- Rear end of a sealed electronics case inside a robot, through which five cables leave.
- Datum: middle of the case floor's outer face.
- Case: a bent U, 196.2 wide inside, floor 1.9 thick, inside bend radius 2. A flange lies on top, its underside at 109.1.
- Cables: one of 17 mm, in the middle and 69 up, two of 8 mm and two of 6 mm.
- Their rubber grommets suit a 2 mm panel, in holes of 25 and 16 mm; their lips are 27.5 and 18.5 across.
- A cross plate stands 19 mm behind. Cables pass it through a notch, 28 mm to either side of the middle, open above 56.
- Damp air and splashes; the joint must be tight all round.
- 40 a year.

A tight seam calls for welding, so this end has the case's own metal: 5052 sheet, 1.9 mm thick, which also suits the grommets. It is cut flat by laser and TIG-welded all round.

The plate is 196 mm wide and runs from the floor's upper face to the flange. Its lower corners have the bend's 2 mm radius, so the gap for the weld stays even.

The notch decides where the cables go. All five holes lie close to the middle, so that no lead turns sharply in the 19 mm behind. The 25 mm hole sits at 69 up. The 6 mm leads leave 24 to either side at 74, and the 8 mm leads 12 to either side at 92.

At least 4 mm of metal is left between holes. The grommets' lips then stay 1.5 mm apart at the closest pair.

CAD program (build123d, mm):

```python
"""Case back, drawn lying flat: x runs across the case, y up from its floor's outer face, and z outward from the plate's inner face.
TUB_Z, FLOOR_Z and the cables' heights are measured from the ground."""

import math
from build123d import *

PLATE = 3.04
SHEET = 1.9
SHEET_R = 2
SEAM = 0.1
SIDES = (-1, 1)  # left, right
TUB_Z = 118
FLOOR_Z = TUB_Z + PLATE
TRUNK_Z = 190
GROMMET_HOLE = 16
GLAND_D = 25
CASE_W = 200
CASE_H = 111
REAR_LEAD_Y = -24
REAR_LEAD_Z = 195
POWER_LEAD_Y = 12
POWER_LEAD_Z = 213


def outline(points):
    """A polygon; a third number rounds that corner."""
    corners = [Vector(*p[:2]) for p in points]
    arcs, ends = [], []
    for k, (point, corner) in enumerate(zip(points, corners)):
        if len(point) == 2:
            ends.append((corner, corner))
            continue
        back, on = (corners[k - 1] - corner).normalized(), (corners[(k + 1) % len(corners)] - corner).normalized()
        half, r = math.radians(back.get_angle(on)) / 2, point[2]
        ends.append((corner + back * r / math.tan(half), corner + on * r / math.tan(half)))
        arcs.append(Edge.make_three_point_arc(ends[-1][0], corner + (back + on).normalized() * (r / math.sin(half) - r), ends[-1][1]))
    lines = [Edge.make_line(a[1], b[0]) for a, b in zip(ends, ends[1:] + ends[:1]) if (a[1] - b[0]).length > 1e-6]
    face = Face(Wire(arcs + lines))
    return Sketch([face if face.normal_at().Z > 0 else -face])


def holes(places, d):
    with BuildSketch() as pattern:
        with Locations(*places):
            Circle(d / 2)
    return pattern.sketch


def case_end():
    half = CASE_W / 2 - SHEET - SEAM
    return outline([(-half, SHEET, SHEET_R), (half, SHEET, SHEET_R), (half, CASE_H - SHEET), (-half, CASE_H - SHEET)])


leads = [(side * y, z - FLOOR_Z) for side in SIDES for y, z in ((REAR_LEAD_Y, REAR_LEAD_Z), (POWER_LEAD_Y, POWER_LEAD_Z))]
with BuildPart() as end:
    with BuildSketch():
        add(case_end())
        add(holes([(0, TRUNK_Z - FLOOR_Z)], GLAND_D), mode=Mode.SUBTRACT)
        add(holes(leads, GROMMET_HOLE), mode=Mode.SUBTRACT)
    extrude(amount=SHEET)

result = end.part
```
